The moving half of a phone clamp slides in a tray in the clamp's body and is pulled shut by springs. Measure x along the travel from the clamp's middle and z from the swivel's centre toward the phone, with the jaw shut.

The tray lies between z = 9.2 and 13.5. Its guides stand 8.3 mm either side of centre and end at x = ±21; its outer walls stand at 13.4. From x = 12 inward the walls widen to 15, leaving shoulders that must stop the jaw after 35 mm. The body ends at x = 26.5.

Three springs 4 mm across, at y = 0 and ±4.7, run at z = 11.35 and hook on at x = 23.8. They pull 20 N together when open, and their loops must not jump off. The phone rests at z = 14.5; a pad 24 × 10.5 mm needs a face at x = 27. A user may pull with 50 N at the pad's height. 200,000 a year.

I mould the jaw in ABS in a straight pull, with rails, hooks and spring pegs in one.

Two rails, each 4.7 mm wide and 4 thick, run back to x = −26. They have 0.15 mm of play above and below and 0.2 at the sides. At full opening 17.5 mm of rail is still in the body. A 50 N pull at the pad acts 8.9 mm above the rails: 445 N·mm over 25 mm³ is 18 MPa, which ABS carries.

Hooks at the tails reach out to 14.8 mm and meet the shoulders after 35 mm. A shelf 1.5 mm thick joins the rails and carries three 2.4 mm pegs. Each peg has a nose of 0.6 mm over the loop, on the side where it pulls, so it cannot climb off. Windows in the shelf let the mould's steel reach under the noses without slides.

The jaw stands 11 mm above the phone's rest and is 3.5 mm thick.

The part in FreeCAD (millimetres):

```python
"""Sliding jaw."""

import math

import FreeCAD as App
import Part
from FreeCAD import Vector

CLAMP_BACK, CLAMP_FACE, JAW_TOP, CLAMP_END, JAW_T = 8, 14.5, 25.5, 30.5, 3.5
CLAMP_W = 35
TRAY_HALF = 15
TRAY_FLOOR = 9.2
COVER_T = 1
RAIL_IN = 8.5
RAIL_OUT = 13.2
HOOK_LEN = 3
PLAY, RAIL_PLAY = 0.2, 0.15  # on each side of a rail, and over and under it
SPRING_WIRE = 0.45
SPRING_YS, PEG_AT, HOOK_PEG_D, PEG_NOSE, SHELF_T = (-4.7, 0, 4.7), 23.8, 2.4, 0.6, 1.5
JAW_X = CLAMP_END - JAW_T
MOUTH = JAW_X - 0.5
TRAY_TOP = CLAMP_FACE - COVER_T
SPRING_Z = (TRAY_FLOOR + TRAY_TOP) / 2

SHELF_TOP, RAIL_TOP = TRAY_FLOOR + RAIL_PLAY + SHELF_T, TRAY_TOP - RAIL_PLAY
NOSE_UNDER = SPRING_Z + SPRING_WIRE + 0.2


def prism(points, direction):
    return Part.Face(Part.makePolygon(points + points[:1])).extrude(direction)


def fillet_at(shape, radius, *middles):
    """Fillet the edges that have their middles at the given points."""
    edges = [e for e in shape.Edges if any(e.CenterOfMass.isEqual(m, 1e-5) for m in middles)]
    return shape.makeFillet(radius, edges)


def jaw_end(start):
    """The clamp's back from x = start, and the jaw at its +x end, with draft to both sides of the face."""
    profile = [(-CLAMP_END, CLAMP_BACK), (CLAMP_END - 0.1, CLAMP_BACK), (CLAMP_END, CLAMP_FACE), (CLAMP_END - 0.2, JAW_TOP), (JAW_X + 0.1, JAW_TOP), (JAW_X, CLAMP_FACE), (-CLAMP_END, CLAMP_FACE)]
    side = prism([Vector(x, -CLAMP_W, z) for x, z in profile], Vector(0, 2 * CLAMP_W, 0))
    side = fillet_at(side, 4.5, Vector(CLAMP_END - 0.1, 0, CLAMP_BACK))
    side = fillet_at(side, 1, Vector(CLAMP_END - 0.2, 0, JAW_TOP))
    beyond = Part.makeBox(2 * CLAMP_W, 2 * CLAMP_W, CLAMP_W, Vector(-CLAMP_W, -CLAMP_W, 0))
    beyond.Placement = App.Placement(Vector(start, 0, CLAMP_FACE), App.Rotation(Vector(0, 1, 0), 89.4))
    half = [(CLAMP_W / 2 - 0.1, CLAMP_BACK), (CLAMP_W / 2, CLAMP_FACE), (CLAMP_W / 2 - 0.3, JAW_TOP)]
    outline = half + [(-y, z) for y, z in reversed(half)]
    front = prism([Vector(-CLAMP_END - 1, y, z) for y, z in outline], Vector(2 * (CLAMP_END + 1), 0, 0))
    front = fillet_at(front, 4, *[Vector(0, s * (CLAMP_W / 2 - 0.3), JAW_TOP) for s in (-1, 1)])
    front = fillet_at(front, 1, *[Vector(0, s * (CLAMP_W / 2 - 0.1), CLAMP_BACK) for s in (-1, 1)])
    return side.common(beyond).common(front)


def nose_windows():
    """Through the jaw's shelf, for the steel under the pegs' noses."""
    length, width = MOUTH - PEG_AT - HOOK_PEG_D / 2 - 0.2, HOOK_PEG_D - 0.6
    return [
        Part.makeBox(length, width, NOSE_UNDER - TRAY_FLOOR, Vector(PEG_AT + HOOK_PEG_D / 2, y - width / 2, TRAY_FLOOR))
        for y in SPRING_YS
    ]


tail, bottom = 0.5 - MOUTH, TRAY_FLOOR + RAIL_PLAY


def drafted_bar(length, width):
    """A bar from the rail's tail and inner side, narrowing downwards on all four sides."""
    draft = (RAIL_TOP - bottom) * math.tan(math.radians(0.6))
    x, y = tail + length, RAIL_IN + width
    # a wedge narrows along its y, which is then turned to point down
    wedge = Part.makeWedge(
        tail, -RAIL_TOP, RAIL_IN, RAIL_IN + draft, tail + draft,
        x, -bottom, y, y - draft, x - draft,
    )
    return wedge.rotated(Vector(0, 0, 0), Vector(1, 0, 0), -90)


# rails with stop hooks
rail = drafted_bar(MOUTH + 1 - tail, RAIL_OUT - RAIL_IN).fuse(drafted_bar(HOOK_LEN, TRAY_HALF - PLAY - RAIL_IN))
rails = [rail, rail.mirror(Vector(0, 0, 0), Vector(0, 1, 0))]
# shelf with pegs for the springs
shelf = Part.makeBox(
    2 * HOOK_PEG_D, 2 * RAIL_IN + 1, SHELF_T, Vector(PEG_AT - HOOK_PEG_D / 2 - 0.2, -RAIL_IN - 0.5, bottom)
)
pegs = [
    Part.makeCylinder(HOOK_PEG_D / 2 - 0.01, RAIL_TOP - SHELF_TOP, Vector(PEG_AT, y, SHELF_TOP))
    for y in SPRING_YS
]
noses = [  # a nose keeps each loop on when the jaw is open
    Part.makeBox(
        HOOK_PEG_D / 2 + PEG_NOSE, HOOK_PEG_D / 2, RAIL_TOP - NOSE_UNDER, Vector(PEG_AT, y - HOOK_PEG_D / 4, NOSE_UNDER)
    )
    for y in SPRING_YS
]

result = jaw_end(MOUTH).fuse(rails + [shelf]).cut(nose_windows()).fuse(pegs + noses).removeSplitter()
Part.show(result)
```
